Connect a motor's earth pin to its aluminium frame so that the earth stays made even if the plastic socket breaks off. Origin at the middle of the socket's row of four pins.
- Pin: brass, 1.5 mm, standing upright at x=-4.725, y=0, with a 2 mm head below this part; it is soldered in beforehand.
- Frame: bare metal under the part, and an M3 screw at x=-4.725, y=4.2 with a serrated washer 6 mm across.
- The part lies flat under the socket, which is fitted later and leaves room for the screw's head only.
- It should conduct at least as well as the phase pins' brass tails, which are 1.2 mm round.
- Needed: 20,000 a year.

A flat link between a pin and a screw is a stamping. Brass C260 conducts, solders well and blanks cleanly; tin keeps it solderable and eases the contact with aluminium.

It is 0.5 mm thick and lies flush in a recess of the frame, so it takes no height under the socket. The tongue is 2.8 mm wide, which gives 1.4 mm² against 1.13 mm² in a phase pin's tail.

The pin's hole is 1.55 mm, a close fit for solder. The head below is wider than the hole, so the pin can't be pulled up through the tab, and the screw alone holds both to the frame. The eye is 5.6 mm across with a 3.2 mm hole, and all of it lies under the serrated washer.

The part in OpenSCAD (millimetres):

```openscad
// Earth tab. The earth pin is soldered into it on the bench; it then lies on bare metal, under its screw.
//
// The origin here is the middle of the socket's row of four pins, so the earth pin's axis stands at x = -4.725, y = 0. z = 0 is the face on the frame.

$fn = 96;

LINER_PLAY = 0.05;
POWER_PINS = 4;
POWER_PITCH = 3.15;
POWER_PIN_D = 1.5;
EARTH_REACH = 4.2;
EARTH_TAB_W = 5.6;
EARTH_TONGUE_W = 2.8;
EARTH_TAB_T = 0.5;
EARTH_EYE_D = 3.2;

EARTH_SPOT = [-(POWER_PINS - 1) / 2 * POWER_PITCH, 0];
EARTH_SCREW_AT = [EARTH_SPOT[0], EARTH_REACH];

// An eye for the earth screw, and a tongue that reaches back to the earth pin.
module earth_outline() {
    translate(EARTH_SCREW_AT) circle(d = EARTH_TAB_W);
    hull()
        for (spot = [EARTH_SPOT, EARTH_SCREW_AT])
            translate(spot) circle(d = EARTH_TONGUE_W);
}

linear_extrude(EARTH_TAB_T)
    difference() {
        earth_outline();
        translate(EARTH_SCREW_AT) circle(d = EARTH_EYE_D);
        translate(EARTH_SPOT) circle(d = POWER_PIN_D + LINER_PLAY);
    }
```
